We need the tube that carries the lower rotor and the light on each folding boom of the drone, 40 a year, as light and stiff as stock allows.

Measure from its inner end. A clamp with a 20.1 mm bore grips it from 0 to 45.5 mm, and a 2.5 mm lock screw enters from the side at 38.5 mm. The rotor's housing, with the same bore, grips it from 78.5 mm to its outer end at 115 mm. A key there, 3 mm wide and just under 4 mm long, sets the angle; it is on the lower side.

The rotor lifts with 9.5 N at 101.5 mm. Five wires enter at the inner end. Three of them, 2 mm thick with 4 mm connectors, must come out underneath between the two clamps, over a rubber edging 0.8 mm thick. The other two run on to the tip. The tube lives outdoors.

The clamps fix the outside at 20 mm and the length at 115 mm. I take stock roll-wrapped carbon fibre laminate tube with a 1 mm wall. It is sawn to length, then slotted and drilled in jigs.

The wires' outlet is a round-ended slot, 18 × 10 mm, centred at 55.5 mm. It runs from 46.5 to 64.5, clear of both clamps. With its edging it leaves 16.4 × 8.4 mm, enough for the connectors. Round ends avoid sharp corners where a laminate would start to split.

The slot is the weak place. The rotor's moment at the inner clamp's mouth is 9.5 × 56 = 530 N mm; over the slotted section it gives a little over 3 MPa.

A notch 3.2 mm wide and 4 mm deep at the outer end takes the key, on the same side as the outlet. A 2.6 mm hole goes through both walls for the lock screw.

CAD program (build123d, mm):

```python
"""Outer tube. X runs out from its inner end. It is drawn upside down, with the wires' outlet and the notch on top.

LOCK_X and OUTER_OUTLET_X count from the fold's pivot, which lies OUTER_START before the inner end.
"""

from build123d import *

CUT = Mode.SUBTRACT
UPWARD = (Align.CENTER, Align.CENTER, Align.MIN)
TUBE_D = 20
TUBE_WALL = 1
NOTCH_W, NOTCH_DEPTH = 3.2, 4  # for the key in the rotor's housing, which sets the tube's angle
OUTLET = (18, 10)
LOCK_X = 43
OUTER_START, OUTER_LENGTH = 4.5, 115
OUTER_OUTLET_X = 60  # for the lower motor's wires


def facing(point, way):
    """A place whose Z axis points that way."""
    return Location(Plane(Vector(point), z_dir=Vector(way)))


def rod(d, start, end, mode=Mode.ADD):
    """A round boss or bore between two points."""
    run = Vector(end) - Vector(start)
    with Locations(facing(start, run)):
        Cylinder(d / 2, run.length, align=UPWARD, mode=mode)


OUTER_SLOTS = [(OUTER_OUTLET_X - OUTER_START, *OUTLET), (OUTER_LENGTH, 2 * NOTCH_DEPTH, NOTCH_W)]
LOCK_HOLE_D = 2.6


def tube(d, start, end, slots=()):
    """A tube along X."""
    with BuildSketch(Plane.YZ.offset(start)) as ring:
        Circle(d / 2)
        Circle(d / 2 - TUBE_WALL, mode=CUT)
    extrude(ring.sketch, amount=end - start)
    for x, length, width in slots:
        with BuildSketch() as slot:
            with Locations((x, 0)):
                SlotOverall(length, width)
        extrude(slot.sketch, amount=d, mode=CUT)


with BuildPart() as outer:
    tube(TUBE_D, 0, OUTER_LENGTH, OUTER_SLOTS)
    rod(LOCK_HOLE_D, (LOCK_X - OUTER_START, -TUBE_D, 0), (LOCK_X - OUTER_START, TUBE_D, 0), CUT)  # for the lock screw

result = outer.part
```
